Inside the starboard half of a small aircraft's centre wing, something light must keep two 0.9 mm plastic skins in shape and stop them from buckling in a 4 g pull-up, when they see about 5 MPa. It lies between fittings 62 and 511 mm from the centreline. Stations run aft from the nose: the trailing edge is at 785, and the chord shrinks from 328 to 280 mm. The section is NACA 2412, thickened evenly towards the trailing edge, where it measures 2.6 mm. A 28 mm spar crosses at station 590, its axis 5.5 mm above the chord line. A 20 mm sleeve at station 620 starts 356 mm out, its axis 1.5 mm above that line, and rises 1° outward. A metal rib joins both tubes 362 to 365 mm out, between stations 570 and 636. A cable bundle needs a 20 mm way, centred 4 mm above the chord line, from station 667 inboard to 652 outboard, where a connector sits 505 mm out. Its housing begins 497.5 mm out and spans stations 635 to 669. Spar, rib and cables are in place first; the sleeve is pushed in from outboard afterwards. Sixty are needed a year.

The skins need backing at short intervals rather than bulk, so I use rigid foam and cut most of it away. Routing from both sides gives the wing's curves and the openings in two setups, without a mould.

Slots through the core leave 6 mm webs with 16.1 mm between them. Foam webs 6 mm wide can't be counted on to clamp the 0.9 mm skin, so I take its edges as free to turn. It then buckles near 0.9 × 2,000 × (0.9/16.1)² ≈ 5.6 MPa, against 5 in the pull-up. Slots 25.6 mm wide would need less routing and leave less foam, but they hold 4 × 0.9 × 2,000 × (0.9/25.6)² ≈ 9 MPa only if the webs clamp the skin, and a quarter of that, 2.2 MPa, if they don't. A solid band stays at the nose, where it backs the seam of the two skins.

Spar and cables are already fitted, so the channels are open below and the core drops over them. The sleeve is pushed in afterwards. The slots keep 5 mm of foam beside the spar. An 18 mm window clears the metal rib, and another gives room round the connector; the webs just inboard of them thin to 4.6 and 4.2 mm there. Slot corners have a radius of 7.5 mm, which suits a stout cutter.

The part in FreeCAD (millimetres):

```python
"""Starboard centre core."""

import math
import FreeCAD as App
import Part
from FreeCAD import Vector

UPPER, LOWER = 1, -1
BOND = 0.1  # glue line
TRAILING_Y = 785
ROOT_CHORD = 335
TAPER = 0.108
WING_FOIL = (0.12, 0.02)  # thickness, camber
SKIN, EDGE = 0.9, 1.3  # formed skin, and half the trailing edge
PANEL_X = 556
DIHEDRAL = 1
SPAR_D = 28
SPAR_Y = 590
SPAR_Z = 5.5
JOINER_Y = 620
JOINER_Z = 5
JOINER_FROM = 356
SLEEVE_D = 20
WAY_Y = 652
WAY_Z = 4
WAY_D = 20
ROOT_WAY_Y = 667
SLEEVE_RIB_X, SLEEVE_RIB_T, SLEEVE_RIB_FROM, SLEEVE_RIB_TO = 362, 3, 570, 636
SLOT_PITCH, SLOT_R, CORE_WEB, CORE_WALL, CORE_NOSE, CORE_EDGE = 22, 7.5, 6, 5, 12, 20  # the foam core; its slots are narrow enough for a skin that the webs don't clamp
ROOT_BOLT_X = 51
BUSH_D = 16
BOOM_X = 523
PLUG_X = -18
PLUG_Y = 652


def spline(points):
    curve = Part.BSplineCurve()
    curve.interpolate(Points=points, Parameters=[float(k) for k in range(len(points))])
    return curve.toShape()


def foil_point(t, chord, foil, side, inset=0):
    """Chord station and height of a NACA four-digit section at t squared of its chord, or of a line inset from it."""
    if inset:
        (y0, z0), (y1, z1) = (foil_point(v, chord, foil, side) for v in (max(t - 0.001, 0), t + 0.001))
        (y, z), step = foil_point(t, chord, foil, side), math.hypot(y1 - y0, z1 - z0)
        return y + side * inset * (z1 - z0) / step, z - side * inset * (y1 - y0) / step
    u, (thick, camber) = t * t, foil
    mean = camber * ((0.8 * u - u * u) / 0.16 if u < 0.4 else (0.2 + 0.8 * u - u * u) / 0.36)
    half = 5 * thick * (0.2969 * t - 0.126 * u - 0.3516 * u ** 2 + 0.2843 * u ** 3 - 0.1036 * u ** 4)
    return u * chord, chord * (mean + side * half) + side * EDGE * u


def foil_wire(place, chord, foil, inset, end):
    """A section from the nose to a chord station; place puts a station and height into space."""
    t1 = math.sqrt(end / chord)
    top, bottom = ([place(*foil_point(t1 * k / 14, chord, foil, side, inset)) for k in range(15)] for side in (UPPER, LOWER))
    return Part.Wire([spline(top[::-1] + bottom[1:]), Part.LineSegment(bottom[-1], top[-1]).toShape()])


def chord_at(x):
    return ROOT_CHORD - TAPER * abs(x)


def joiner_height(x):
    """The height of the sleeve's axis over the centre wing's chord plane."""
    return JOINER_Z - (PANEL_X - x) * math.tan(math.radians(DIHEDRAL))


CENTRE_CORE = (ROOT_BOLT_X + BUSH_D / 2 + 3 + BOND, BOOM_X - BUSH_D / 2 - 4 - BOND)  # from boss to boss
CORE_BACK = TRAILING_Y - CORE_EDGE


def wing_section(x):
    return foil_wire(lambda y, z: Vector(x, TRAILING_Y - chord_at(x) + y, z), chord_at(x), WING_FOIL, SKIN + BOND, chord_at(x) - CORE_EDGE + 2)


def slot_columns(first, last):
    count = round((last - first) / SLOT_PITCH)
    pitch = (last - first - CORE_WEB) / count
    return [(first + CORE_WEB + k * pitch, first + (k + 1) * pitch) for k in range(count)]


def slots(column, first, last, *tubes):
    """The slots of a column between two stations, with a wall left each side of the tubes, given by station and width."""
    edges = [first, *(y + end * (width / 2 + CORE_WALL) for y, width in tubes for end in (-1, 1)), last]
    return [(*column, y0, y1) for y0, y1 in zip(edges[::2], edges[1::2]) if y1 - y0 > 2 * SLOT_R]


def channel(d, start, end):
    """A round channel from start to end, open to the underside."""
    way = end - start
    along = Vector(way).normalize()
    across = Vector(0, 0, 1).cross(along).normalize()
    up = along.cross(across)
    origin, r = start - along * 2, d / 2
    left, right = origin - across * r, origin + across * r
    arc = Part.Arc(left, origin + up * r, right).toShape()
    sides = Part.makePolygon([right, right - up * 30, left - up * 30, left])
    return Part.Face(Part.Wire([arc, *sides.Edges])).extrude(along * (way.Length + 4))


def window(x0, x1, y0, y1):
    """A rounded opening through the whole height of the core."""
    r = SLOT_R
    corners = [(x1 - r, y1 - r), (x0 + r, y1 - r), (x0 + r, y0 + r), (x1 - r, y0 + r)]
    arcs = [Part.makeCircle(r, Vector(x, y, -30), Vector(0, 0, 1), 90 * k, 90 * k + 90) for k, (x, y) in enumerate(corners)]
    points = [
        (Vector(x1, y0 + r, -30), Vector(x1, y1 - r, -30)),
        (Vector(x1 - r, y1, -30), Vector(x0 + r, y1, -30)),
        (Vector(x0, y1 - r, -30), Vector(x0, y0 + r, -30)),
        (Vector(x0 + r, y0, -30), Vector(x1 - r, y0, -30)),
    ]
    edges = []
    for (a, b), arc in zip(points, arcs):
        edges += [Part.makeLine(a, b), arc]
    return Part.Face(Part.Wire(edges)).extrude(Vector(0, 0, 70))


def centre_layout():
    """Sections, windows and channels of the centre wing's port core."""
    rib_x, rib_y, rib_l = SLEEVE_RIB_X + SLEEVE_RIB_T / 2, (SLEEVE_RIB_FROM + SLEEVE_RIB_TO) / 2, SLEEVE_RIB_TO - SLEEVE_RIB_FROM + 2
    windows = [(rib_x - 9, rib_x + 9, rib_y - rib_l / 2, rib_y + rib_l / 2), (BOOM_X + PLUG_X - 18, BOOM_X, PLUG_Y - 19, PLUG_Y + 19)]
    for column in slot_columns(*CENTRE_CORE):
        windows += slots(column, TRAILING_Y - chord_at(column[1]) + CORE_NOSE, CORE_BACK - CORE_NOSE, (rib_y, rib_l) if column[1] > JOINER_FROM else (SPAR_Y, SPAR_D))
    first, last = CENTRE_CORE
    channels = [
        (SPAR_D + 2 * BOND, Vector(first, SPAR_Y, SPAR_Z), Vector(last, SPAR_Y, SPAR_Z)),
        (SLEEVE_D + 2 * BOND, Vector(rib_x, JOINER_Y, joiner_height(rib_x)), Vector(last, JOINER_Y, joiner_height(last))),
        (WAY_D, Vector(first, ROOT_WAY_Y, WAY_Z), Vector(last, WAY_Y, WAY_Z)),
    ]
    return [wing_section(x) for x in CENTRE_CORE], windows, channels


def foam_core(sections, back, windows, channels):
    core = Part.makeLoft(sections, True, True)
    for d, start, end in channels:
        core = core.cut(channel(d, start, end))
    first, last = CENTRE_CORE
    behind = Part.makeBox(last - first + 20, 50, 70, Vector(first - 10, back, -30))
    core = core.cut(behind)
    return core.cut([window(*sides) for sides in windows]).removeSplitter()


sections, windows, channels = centre_layout()
port_core = foam_core(sections, CORE_BACK, windows, channels)

result = port_core.mirror(Vector(0, 0, 0), Vector(1, 0, 0))
Part.show(result)
```
